You are designing the visible half of one Schuko outlet in a rack strip; we need 160,000 a year. Datums: the outlet's axis and the housing's back.

The well follows CEE 7/3: 38 to 40 mm across, 17.5 mm deep, holes for 4.8 mm pins at 19 mm, guide flats 33 mm apart. Pins lie at 45° to the strip. Pitch is 44 mm, the front is at 44.4 mm, and the channel is 41.2 mm wide inside.

Ports 4.7 mm deep run along both walls, centred 18.7 mm across and 22.2 mm forward, with 1.5 mm slits to the front. The contact carrier, 23.8 mm wide, has a barb on each side, 16.5 mm along, catching at 12.5 mm. Live bars, 7.5 mm either side with tops at 7.1 mm, must stay down. Earth-clip legs, 3.5 × 0.6 mm, rise 20.3 mm from the axis, square to the pins, and need backing outward.

Under the floor a shutter of 14 mm radius turns 40°; no slanted 1 mm wire may pass it. Pull: 54 N. V0, 125 °C ball test.

Polycarbonate V0 meets the ball test, and moulding forms everything in one piece; two slides make the hooks and snap windows.

The well is 38.5 mm at the mouth and 38.0 mm at the floor, for draft. With 1.1 mm walls it measures 40.7 mm, which just enters the channel. Two hooks reach 2.6 mm behind the ports; at 27 N each, their 1.5 mm webs see about 20 MPa. Skirts, 1.4 mm thick, run in the ports' slits and tie the housing's walls together.

Tabs with windows snap over the carrier's barbs. Four posts reach down to 0.3 mm above the live bars and their contact roots. Windows in the floor funnel the earth clip's tips through, and their outer edges back its legs. Fences, 1.2 to 1.8 mm thick at their roots, stand round the sweep of each shutter arm, so a slanted wire meets plastic. A tongue along one edge laps 1.4 mm under the next panel and closes the seam.

The model, in FreeCAD:

```python
"""Outlet face."""

import FreeCAD as App
import Part
from FreeCAD import Vector
from math import cos, radians, tan

HEIGHT, DEPTH = 43.6, 44.4  # IEC 60297: a 1U panel is 44.45 - 0.8 high
DRAFT, WELL_DRAFT = 0.5, 0.8
PORT_Y, PORT_Z = 18.7, DEPTH / 2
WALL = 1.2
PORT_OUTSIDE = 4.7
PITCH = 44
SEAM = 0.1
TURN = 45
WELL_D, WELL_DEPTH, PIN_PITCH, PIN_HOLE = 38.5, 17.5, 19, 5.5
GUIDE_FLATS, GUIDE_SLOT, GUIDE_LEAD = 33, 5.4, 3
PIN = PIN_PITCH / 2 * cos(radians(TURN))  # a pin's offset along and across the strip
PLASTIC, PANEL_T, THIN, WELL_WALL = 1.5, 1.8, 1.2, 1.1
PLAY, GAP, SLIDE_FIT = 0.2, 0.3, 0.4  # clearances; the last is between a moulding and the housing
PANEL_WIDTH, PANEL_Z, LAP = HEIGHT - 2 * WALL - SLIDE_FIT, DEPTH - PANEL_T, 1.4
FLOOR_Z = DEPTH - WELL_DEPTH
CUP_Z = FLOOR_Z - PLASTIC
CLIP_SLOT, CLIP_ROOM, CLIP_WINDOW, CLIP_LEAD = 4.1, 23.6, 3.4, 0.7
POST_X, POST_WIDTH, ROOT_R = 17.5, 3.4, 0.5
TAB_X, TAB_WIDTH, TAB_T, TAB_Z = 16.5, 7.6, 1.7, 10.2
BARB_WIDTH = 3.6
BARB_HEIGHT = 2.4
BARB_Z = 12.5
HOOK_WIDTH, HOOK_T, HOOK_REACH, HOOK_PLAY = 11, 1.5, 3, 0.4
HOOK_Y, HOOK_Z = PORT_Y - PORT_OUTSIDE / 2 - HOOK_PLAY, PORT_Z - PORT_OUTSIDE / 2 - HOOK_PLAY
SKIRT_START, SKIRT_T, SKIRT_Z = 6.5, 1.4, 22.9
LIVE_T = 1.5
LIVE_Z = 5.6
CONTACT_T = 0.8
CONTACT_WIDTH = 7
CONTACT_Z = LIVE_Z + LIVE_T
CLIP_T = 0.6
CLIP_LEG = 20.3
CARRIER_WIDTH = 23.8
CHANNEL_WIDTH = CONTACT_WIDTH + 2 * PLAY
DECK_Z = 17.2
SHUTTER_R = 14
SHUTTER_TURN = 40
TOE = 3
HEEL = 4.4
KEEL_HEIGHT = 2
FENCE_START = 7.4
FENCE_STEP = 25
SHUTTER_Z = DECK_Z + KEEL_HEIGHT
STEP_Z = SHUTTER_Z - 1.15  # a plug tilted 5 degrees clears the step; one probe rocks the shutter 8.5, down to the deck


def turned(part, angle):
    """The part turned round the outlet's axis."""
    return part.rotated(Vector(0, 0, 0), Vector(0, 0, 1), angle)


def both_sides(part):
    """The part in two places, the second half a turn round the outlet's axis."""
    return part.fuse(turned(part, 180))


def drafted(length, width, height, root, taper=DRAFT):
    """A block that narrows away from the centre of its root; it hangs down if height is negative."""
    x, y, rise = length / 2, width / 2, abs(height)
    lean = rise * tan(radians(taper))
    block = Part.makeWedge(-x, 0, -y, lean - y, lean - x, x, rise, y, y - lean, x - lean)
    return block.rotated(Vector(0, 0, 0), Vector(1, 0, 0), 90 if height > 0 else -90).translated(root)


def profile(points, width):
    """A solid of the given width across y, from its outline in x and z."""
    corners = [Vector(x, -width / 2, z) for x, z in points]
    return Part.Face(Part.makePolygon(corners + corners[:1])).extrude(Vector(0, width, 0))


def cone(bottom_radius, top_radius, height, top):
    """An upright cone that hangs down from the height top."""
    # The seam line points to a recess for the earth clip
    return turned(Part.makeCone(bottom_radius, top_radius, height, Vector(0, 0, top - height)), -TURN)


def tongue(x):
    """It reaches under the next panel, and shuts the seam at x."""
    points = [(-LAP, 0), (-LAP, -PLASTIC), (LAP, -PLASTIC), (LAP, -2 * PLAY), (LAP - PLAY, -PLAY), (0, -PLAY), (0, 0)]
    return profile(points, PANEL_WIDTH).translated(Vector(x, 0, PANEL_Z))


def well(wall, top, bottom):
    """The plug's well with its two recesses for the earth clip, grown by wall."""
    radius, depth = WELL_D / 2 + wall, top - bottom
    room = cone(radius - depth * tan(radians(WELL_DRAFT)), radius, depth, top)
    if not wall:
        root = min(room.Edges, key=lambda e: e.CenterOfMass.z)
        room = room.makeFillet(ROOT_R, [root])
    recesses = drafted(
        CLIP_SLOT + 0.5 + 2 * wall, 2 * (CLIP_ROOM + wall), -depth, Vector(0, 0, top), WELL_DRAFT
    )
    return room.fuse(turned(recesses, TURN))


def square(size, y, z):
    """A level square outline, centred at half the pitch along x."""
    x, half = PITCH / 2, size / 2
    corners = [
        Vector(x - half, y - half, z),
        Vector(x + half, y - half, z),
        Vector(x + half, y + half, z),
        Vector(x - half, y + half, z),
    ]
    return Part.makePolygon(corners + corners[:1])


def swept(grow, behind, bottom, taper):
    """The room that one arm of the shutter turns in, from the well's floor down; grown by behind at the toe, and by grow elsewhere."""
    depth, radius = CUP_Z - bottom, SHUTTER_R + 2 * PLAY + grow
    lean = depth * tan(radians(taper))
    room = cone(radius - lean, radius, depth, CUP_Z).cut(cone(FENCE_START + lean, FENCE_START, depth, CUP_Z))
    for turn, y in ((TURN, PITCH / 2 - TOE - SEAM - behind), (TURN + SHUTTER_TURN, HEEL + grow - PITCH / 2)):
        side = Part.makeLoft([square(PITCH, y, CUP_Z), square(PITCH - 2 * lean, y, bottom)], True, True)
        room = room.common(turned(side, turn))
    return room


def snap_window(reach):
    """The window that a barb of the carrier catches in, on the +y side."""
    width = BARB_WIDTH + 2 * GAP
    return Part.makeBox(
        width, reach, BARB_HEIGHT + GAP, Vector(TAB_X - width / 2, CARRIER_WIDTH / 2, BARB_Z - GAP)
    )


def hook_throats(length, low, high):
    """Grooves along the outside of the hooks, from one height to another."""
    throat = Part.makeBox(length, 2 * HOOK_REACH, high - low, Vector(-length / 2, HOOK_Y, low))
    roots = [
        e for e in throat.Edges
        if e.BoundBox.XLength > ROOT_R and e.CenterOfMass.y < HOOK_Y + ROOT_R
    ]
    return both_sides(throat.makeFillet(ROOT_R, roots))


face = Part.makeBox(PITCH, PANEL_WIDTH, PANEL_T, Vector(-PITCH / 2, -PANEL_WIDTH / 2, PANEL_Z))
face = face.fuse(tongue(PITCH / 2)).fuse(well(WELL_WALL, PANEL_Z, CUP_Z))

# Skirts run in the ports' slits and tie the housing's two walls together
end = PITCH / 2 - LAP - PLAY
for x in (-(end + SKIRT_START) / 2, (end + SKIRT_START) / 2):
    for y in (-PORT_Y, PORT_Y):
        face = face.fuse(drafted(end - SKIRT_START, SKIRT_T, SKIRT_Z - PANEL_Z, Vector(x, y, PANEL_Z)))

# Snap tabs
tab = drafted(
    TAB_WIDTH, TAB_T, TAB_Z - PANEL_Z, Vector(TAB_X, (CARRIER_WIDTH + TAB_T) / 2 - SEAM, PANEL_Z)
)
face = face.fuse(both_sides(tab)).cut(both_sides(snap_window(2 * TAB_T)))
face = face.cut(well(0, DEPTH, FLOOR_Z))

# Guide ribs: two pairs, each with a slot for the plug's key
rib = (WELL_D - GUIDE_FLATS) / 2 + 0.3
for x in (-(GUIDE_FLATS + rib) / 2, (GUIDE_FLATS + rib) / 2):
    for y in (-(GUIDE_SLOT + PLASTIC) / 2, (GUIDE_SLOT + PLASTIC) / 2):
        face = face.fuse(turned(drafted(rib, PLASTIC, WELL_DEPTH - 1, Vector(x, y, FLOOR_Z)), TURN))
face = face.cut(cone(GUIDE_FLATS / 2, WELL_D / 2 - SEAM, GUIDE_LEAD, DEPTH))  # their lead-in
pin_hole = Part.makeCylinder(PIN_HOLE / 2, PLASTIC, Vector(PIN, PIN, CUP_Z)).fuse(
    Part.makeCone(PIN_HOLE / 2, (PIN_HOLE + 1) / 2, 0.5, Vector(PIN, PIN, FLOOR_Z - 0.5))
)
face = face.cut(both_sides(pin_hole))

# Windows for the earth clip: a funnel leads each tip in, and the outer edge backs the leg
edge = CLIP_LEG + CLIP_T / 2
window = profile(
    [(edge - CLIP_WINDOW, CUP_Z), (edge, CUP_Z), (edge, CUP_Z + CLIP_LEAD), (edge + PLAY, FLOOR_Z), (edge - CLIP_WINDOW, FLOOR_Z)],
    CLIP_SLOT,
)
funnel = drafted(
    CLIP_SLOT + 2 * CLIP_LEAD,
    CLIP_WINDOW / 2 + 2 * CLIP_LEAD,
    CLIP_LEAD,
    Vector(0, edge - CLIP_WINDOW / 4, CUP_Z),
    45,
)
face = face.cut(both_sides(turned(window, -TURN))).cut(both_sides(turned(funnel, TURN)))

# Posts hold each live bar down, and the root of its contact
for x, z in ((POST_X, CONTACT_Z), (-POST_X, CONTACT_Z + CONTACT_T)):
    post = drafted(PLASTIC, POST_WIDTH, z + GAP - CUP_Z, Vector(x, PIN, CUP_Z))
    face = face.fuse(both_sides(post))

# A fence round each arm of the shutter stops a slanted wire; it reaches below the toe of a rocked ramp
fence = swept(THIN, PANEL_T, DECK_Z + PLAY, DRAFT).cut(swept(0, 0, DECK_Z, -DRAFT))
face = face.fuse(both_sides(fence))
step = Part.makeBox(
    FENCE_STEP,
    PITCH,
    PLASTIC,
    Vector(-FENCE_STEP / 2, PIN + CHANNEL_WIDTH / 2 - PLAY, STEP_Z + PLAY - PLASTIC),
)
face = face.cut(both_sides(step))  # it steps over the carrier's outer wall

# Hooks reach behind the housing's screw ports and take the pull of a plug
hook = drafted(
    HOOK_WIDTH,
    HOOK_T + HOOK_REACH,
    HOOK_Z - PANEL_T - CUP_Z,
    Vector(0, HOOK_Y + (HOOK_REACH - HOOK_T) / 2, CUP_Z),
)
face = face.fuse(both_sides(hook)).cut(hook_throats(HOOK_WIDTH, HOOK_Z, CUP_Z))

result = face.Solids[0].removeSplitter()
Part.show(result)
```
